In an orbital hydraulic motor this plate closes the front end of the pressure chambers, where a hardened rotor and nine rollers slide over it with 0.04 mm of end play. It lies in a 121 mm recess of the bearing housing, cut to suit its thickness, which supports it only outside 91 mm diameter; the stator clamps it from behind, and two 6 mm dowels stand 6 mm out of the stator at 51 mm radius, 100 degrees either side of the x axis. Chambers at up to 210 bar reach from 30 to 43 mm radius, an O-ring of 115 x 2.5 must seal round each face, a rubber lip runs on the front face at about 33 mm radius, and a splined link 44.5 mm across is passed through the middle at assembly. Yearly need: 3,000.

Stiffness sets the thickness, because the plate overhangs its support. Taken as a plain cantilever strip, 12 mm of steel bends about 0.007 mm at its inner edge under 210 bar. At 6 mm it would bend eight times as far, more than the whole end play.

The rotor slides on one face and a rubber lip on the other, so the plate is 20MnCr5, turned, drilled, carburised and ground on both faces. The 50 mm bore lets the 44.5 mm link through and still leaves about 5 mm of sealing face inside the chambers.

Each face has a rebate at its rim, 3.4 mm wide and 1.9 mm deep, which squeezes the 2.5 mm O-ring by 24%. The dowel holes are 6.2 mm wide and 7 mm deep. They only stop the plate turning; its 120.96 mm rim centres it.

The part in CadQuery (millimetres):

```python
"""Wear plate."""

import math
import cadquery as cq

FIT = 0.04  # comes off the rim's diameter, so that it enters the recess
GROOVE_W = 3.4
GROOVE_H = 1.9
DOWEL_R = 51
DOWEL_ANGLE = 100
DOWEL_SLIP = 6.2
DOWEL_ROOM = 7
PLATE_D = 121
PLATE_BORE = 50
WEAR_T = 12


def polar(r, degrees):
    return r * math.cos(math.radians(degrees)), r * math.sin(math.radians(degrees))


DOWELS = [polar(DOWEL_R, DOWEL_ANGLE), polar(DOWEL_R, -DOWEL_ANGLE)]


def drill(d, depth, point=140):
    """A blind hole with the drill's point, down from the origin."""
    tip = d / 2 / math.tan(math.radians(point / 2))
    return (
        cq.Workplane("XZ")
        .polyline([(0, 0), (d / 2, 0), (d / 2, -depth), (0, -depth - tip)])
        .close()
        .revolve(360, (0, 0, 0), (0, 1, 0))
    )


def side_plate(thick):
    """A plate that closes one end of the chambers, with a rebate for an O-ring round each face."""
    rim = (
        cq.Workplane("XY", origin=(0, 0, GROOVE_H))
        .circle((PLATE_D - FIT) / 2)
        .extrude(thick - 2 * GROOVE_H)
    )
    return (
        cq.Workplane("XY")
        .circle(PLATE_D / 2 - GROOVE_W)
        .extrude(thick)
        .union(rim)
        .faces(">Z")
        .workplane()
        .hole(PLATE_BORE)
    )


plate = side_plate(WEAR_T)
for x, y in DOWELS:
    plate = plate.cut(drill(DOWEL_SLIP, DOWEL_ROOM).translate((x, y, WEAR_T)))

result = plate
```
